A lithium pouch cell lies loose in its tray under the circuit board of a small toy drone, and something has to keep it down there. The cell's top face is 27.5 x 20.5 mm; take its centre as datum. The board's underside is parallel to it and 2.1 mm above. Around the centre the board is bare over 8 mm along the cell and 15 mm across, except for two clipped solder pins that stand out 0.15 mm. Beyond that, parts hang down by up to 1.2 mm. The pouch may swell with age and must not be pressed against those parts. The cell weighs 6 g of the craft's 35 g, so an 8 N bump puts 8 x 6/35 = 1.4 N on it. We need 200,000 a year, fitted by hand on the line.

The piece has to press gently and still give way when the pouch swells, so it is soft foam with adhesive, die cut from sheet. It sticks to the cell and merely bears on the board, so the board lifts off freely.

At 3.0 mm thick it is squeezed to 2.1 mm, or by 30%, which keeps it in contact through the tolerances of cell and tray. If the pouch swells by the 0.9 mm that is free under the parts, the foam goes down to 1.2 mm.

In plan it is 7 x 14 mm, inside the bare area, so it touches only flat board and the two clipped pins. If the 1.4 N of a bump acts upward, it spreads over 98 mm², about 14 kPa, which is mild for a pouch. Corners of 0.5 mm radius peel less easily than sharp ones. How well the foam keeps its spring in a warm pod is to be tested.

The part in build123d (millimetres):

```python
"""Cell tape."""

from build123d import *

TAPE_L, TAPE_W, TAPE_T = 7.0, 14.0, 3.0  # on the cell; bare board squeezes it by 30%, and 0.9 stays free under the parts for swelling
PAD_CORNER = 0.5

with BuildPart() as tape:
    with BuildSketch():
        RectangleRounded(TAPE_L, TAPE_W, PAD_CORNER)
    extrude(amount=TAPE_T)

result = tape.part
```
